- One of 114 sheets in the 39.9 mm long stator core of a servo motor; 3.42 million a year.
- Rotor inside: ten magnets, each 8.1 wide, 32.0 across their crowns and 32.3 over their tape, giving about 1.1 T at a 0.5 mm gap. Field frequency 250 Hz, up to 500.
- Twelve coils, one to a tooth, each of 45 turns of 0.6 mm wire (0.674 over the enamel), in slots lined with 0.125 mm film. Four coils in series make a phase; the motor gives its rated 1.3 N m at 2.9 A. Low copper loss matters most.
- End insulators have a 1.16 mm peg on each tooth's centre line, at radius 25.5.
- The core is shrunk into an aluminium seat, 55 H6, which outgrows it by 0.033 mm when warm.
- A 1.5 mm pin from outside, ending at radius 26.8, stops the core turning.
- The sheets must hold together as one core while the coils are wound.

Low copper loss needs full slots, and a closed ring can't be filled well through narrow mouths. So the ring is made to open. From eleven slots a lanced slit runs to a 0.7 mm hole, and the 0.4 mm bridge outside it bends. The twelfth slit goes right through and is welded after winding. Each coil side then has 21.2 mm² for 12.7 mm² of copper.

The teeth are 4 mm wide. Their shoes also draw in the flux that faces the mouths, so each tooth gathers a magnet's whole 8.1 mm. That would be 1.1 x 8.1 / 4 = 2.2 T, and this steel saturates from about 1.7 T: the teeth choke part of the flux and run with more iron loss. The rated torque still gets what it needs: 1.3 x 314 / (3 x 2.9) = 47 V a phase at 250 Hz takes 47 / (4.44 x 250 x 180 x 0.966) = 0.24 mWb a tooth, or 1.5 T. Wider teeth would take room from the copper, so 4 mm stays. The sheet is 0.35 mm thick to limit eddy losses at 250 Hz and above.

The 33 mm bore leaves 0.35 mm over the rotor's tape. The outside is 55.1 ±0.04, at least 0.04 tight, which is more than warming takes away. Twelve grooves, 1.6 wide, hold the weld beads below the seat, and one of them takes the pin. A progressive die makes it all.

CAD program (FreeCAD, mm):

```python
"""Stator lamination."""

from math import cos, hypot, radians, sin

import FreeCAD as App
import Part
from FreeCAD import Vector

LAYER_T = 0.35
SLOTS, STATOR_D, STATOR_BORE, SHRINK = 12, 55, 33, 0.1  # the frame still grips the core when both are warmed through
TOOTH_W, SHOE_R, YOKE_R, SLOT_MOUTH, SLOT_FILLET = 4, 17.4, 24.1, 2.4, 0.2
PEG_R = 25.5
PEG_D = 1.2
HINGE_R, HINGE_HOLE, HINGE_NOTCH_R, HINGE_NOTCH, SLIT = 26.6, 0.7, 0.8, 0.2, 0.02  # a slit runs from each slot to a hole; the 0.4 bridge behind that bends
SEAM_W, SEAM_FLOOR_R = 1.6, 26.7  # a groove behind each tooth takes its weld bead and the winder's jaws

ORIGIN, Z = Vector(0, 0, 0), Vector(0, 0, 1)


def slot_corners():
    """One side of a stator slot that lies along X, from its mouth to the middle of its floor."""
    half = 180 / SLOTS
    c, s = cos(radians(half)), sin(radians(half))
    beside = lambda u, v: (u * c + v * s, u * s - v * c)
    return [beside(SHOE_R, (SHOE_R * s - SLOT_MOUTH / 2) / c), beside(SHOE_R, TOOTH_W / 2), beside(YOKE_R, TOOTH_W / 2), (YOKE_R / c, 0)]


def slot_outline():
    """A whole slot with its mouth."""
    side = [(STATOR_BORE / 2 - 1, SLOT_MOUTH / 2), *slot_corners()]
    return [(x, -y) for x, y in side[:-1]] + side[::-1]


def upright_edges(shape):
    """The edges that run through the thickness."""
    return [e for e in shape.Edges if e.BoundBox.ZLength > LAYER_T / 2]


def polar(shape, start=0):
    """A copy of the shape for each slot or tooth."""
    return [shape.rotated(ORIGIN, Z, start + k * 360 / SLOTS) for k in range(SLOTS)]


def stator_blank():
    """The lamination before its joints are slit."""
    half = 180 / SLOTS
    blank = Part.makeCylinder((STATOR_D + SHRINK) / 2, LAYER_T)
    # the bore's seam line falls in a slot mouth
    blank = blank.cut(Part.makeCylinder(STATOR_BORE / 2, LAYER_T).rotated(ORIGIN, Z, half))

    points = [Vector(x, y, 0) for x, y in slot_outline()]
    slot = Part.Face(Part.makePolygon(points + points[:1])).extrude(Vector(0, 0, LAYER_T))
    corners = [e for e in upright_edges(slot) if SHOE_R < hypot(e.CenterOfMass.x, e.CenterOfMass.y) < YOKE_R + 0.5]
    slot = slot.makeFillet(SLOT_FILLET, corners)
    blank = blank.cut(polar(slot, half))

    peg = Part.makeCylinder(PEG_D / 2, LAYER_T, Vector(PEG_R, 0, 0))
    blank = blank.cut(polar(peg))

    groove = Part.makeBox(SEAM_W, SEAM_W, LAYER_T, Vector(SEAM_FLOOR_R, -SEAM_W / 2, 0))
    groove = groove.makeFillet(SLOT_FILLET, upright_edges(groove))
    blank = blank.cut(polar(groove))

    # the hole's seam line faces the slot, where the slit comes in
    centre = Vector(HINGE_R, 0, 0)
    hinge = Part.makeCylinder(HINGE_HOLE / 2, LAYER_T, centre).rotated(centre, Z, 180)
    blank = blank.cut(polar(hinge, half))

    notch = Part.makeCylinder(HINGE_NOTCH_R, LAYER_T, Vector((STATOR_D + SHRINK) / 2 + HINGE_NOTCH_R - HINGE_NOTCH, 0, 0))
    return blank.cut(polar(notch, half))


def core_slits():
    """Angle and outer end of each. The last runs right through: there the core opens, and is welded shut after winding."""
    return [((k + 0.5) * 360 / SLOTS, HINGE_R if k < SLOTS - 1 else STATOR_D / 2) for k in range(SLOTS)]


slits = [
    Part.makeBox(end - YOKE_R, SLIT, LAYER_T, Vector(YOKE_R, -SLIT / 2, 0)).rotated(ORIGIN, Z, angle)
    for angle, end in core_slits()
]
lamination = stator_blank().cut(slits)

result = lamination
Part.show(result)
```
